Lower arm of a folding wheel suspension on a small wooden vehicle. X runs outward from the pivot axis, and Y along that axis from the arm's middle.

- Pivots: brackets at Y ±14 to ±17, their eyes of 6.4 mm radius about the axis. Bearing discs in them have slots of 3.6 x 3 mm.
- Out-stop: a ledge on each bracket, 1.5 mm above the axis, reaching to X 7.7.
- Upright plate, 3 mm thick, at X 6.7: pegs 3 x 3 mm at Y ±10, foot Y ±5.
- End plate, inner face at X 29.6: slots 3.6 x 3 mm at Y ±6.5.
- Pinions: 8.75 mm radius, axis 5.2 mm above the pivot, X -2.5 to 3.5.
- Axle gear, which drives them: 13.75 mm radius about an upright axis at X -13.5, 1.1 to 4.1 mm below the pivot axis. The arm must clear it, out and folded.
- Folded 90° down, a 3 mm thick hook at Y 6 must catch the arm 11 mm from the axis.

The wheel pushes up with at most 1 N at X 36. No glue. 40,000 a year.

Every slot is 3 mm, so the arm is one flat plate of 3 mm birch plywood, laser-cut, with the face grain running outward along the bending.

Two legs carry the pivots. Tabs on their sides, 3.68 mm wide, press into the bearing discs. The legs stand 17.2 mm apart, which passes the pinions by 0.7 mm a side at the arm's top face. Beyond the bracket eyes the plate widens to 35 mm, and these shoulders meet the ledges.

Just inside the ledges, 1 N at the wheel gives about 24 N mm. Two strips of 5.6 x 3 mm carry it: 24 / (11.2 × 9 / 6) = 1.4 MPa.

A window starts at X 10.8 and leaves a 2.6 mm bar beside the upright, which the hook catches when the arm is folded. A second window has zigzag edges. Two more tabs hold the end plate.

The part in CadQuery (millimetres):

```python
"""Wishbone. X is counted from the vehicle's middle here, so the pivot axis lies at X 25.5."""

import cadquery as cq

T = 3
GRIP = 0.08  # a tab is so much wider than its mortise
GAP = 0.2  # between faces that pass each other
LEAD_IN = 0.4
PIN = 3.6
SIDES = (1, -1)  # the two signs of y
BRACKET_Y = 15.5
PIVOT_X = 25.5
PIVOT_EYE = 6.4
PINION_X, UPRIGHT_X, BACKING_X = 24.5, 32.2, 56.6
PINIONS = 2  # side by side on each shaft: the outer one rolls into mesh as the arm folds
COLLAR_X = PINION_X + (PINIONS - 0.5) * T
UPRIGHT_TAB_Y = 10
UPRIGHT_LUG = 5
BACKING_TAB_Y = 6.5
CATCH_BAR = 36.3


def plate(points):
    return cq.Workplane("XY", origin=(0, 0, -T / 2)).polyline(points).close().extrude(T)


def outline(*corners, twin=False):
    """A plate with corners (x, y) and (x, y, corner radius); twin adds their mirror image in y."""
    if twin:
        corners += tuple((x, -y, *r) for x, y, *r in reversed(corners))
    body = plate([corner[:2] for corner in corners])
    for x, y, *radius in corners:
        if radius:
            body = body.edges(cq.selectors.NearestToPointSelector((x, y, 0))).fillet(radius[0])
    return body


def tab(x, y, way, width, length=T):
    """A tight tab with a lead-in, from its root toward the angle way."""
    half = (width + GRIP) / 2
    side = [(-LEAD_IN, half), (length - LEAD_IN, half), (length, half - LEAD_IN / 2)]
    corners = side + [(a, -b) for a, b in reversed(side)]
    return plate(corners).rotate((0, 0, 0), (0, 0, 1), way).translate((x, y, 0))


half, end, lug = BRACKET_Y - T / 2 - GAP, BACKING_X - T / 2, PIVOT_X + PIVOT_EYE + GAP
zigzag = [(CATCH_BAR + 1.2 * k, 1.2 * (k % 2)) for k in range(10)]
root, fork, leg = UPRIGHT_X - T / 2 - 2 * GAP, COLLAR_X + 2 * GAP, 8.6  # clear of the axle gear when folded, and of the pinions

wishbone = outline(
    (UPRIGHT_X + T / 2, UPRIGHT_LUG + GAP), (root, UPRIGHT_LUG + GAP), (root, 7), (fork, 7.6), (fork, leg), (23.2, leg, 0.8),
    (23.2, half), (lug, half), (lug, 17.5), (47, 17.5, 2), (end, 9.6), twin=True,
)
for way in SIDES:
    wishbone = (
        wishbone
        .union(tab(PIVOT_X, way * half, way * 90, PIN, T + GAP))
        .union(tab(end, way * BACKING_TAB_Y, 0, PIN))
        .cut(cq.Workplane("XY").box(T, T, T).translate((UPRIGHT_X, way * UPRIGHT_TAB_Y, 0)))
    )
wishbone = (
    wishbone
    .cut(outline((CATCH_BAR, -1), (52, -1, 1), (52, 8, 1), (45.8, 14, 1), (CATCH_BAR, 14)))
    .cut(plate([(x, -13 + y) for x, y in zigzag] + [(x, -6.5 + y) for x, y in reversed(zigzag)]))
)

result = wishbone
```
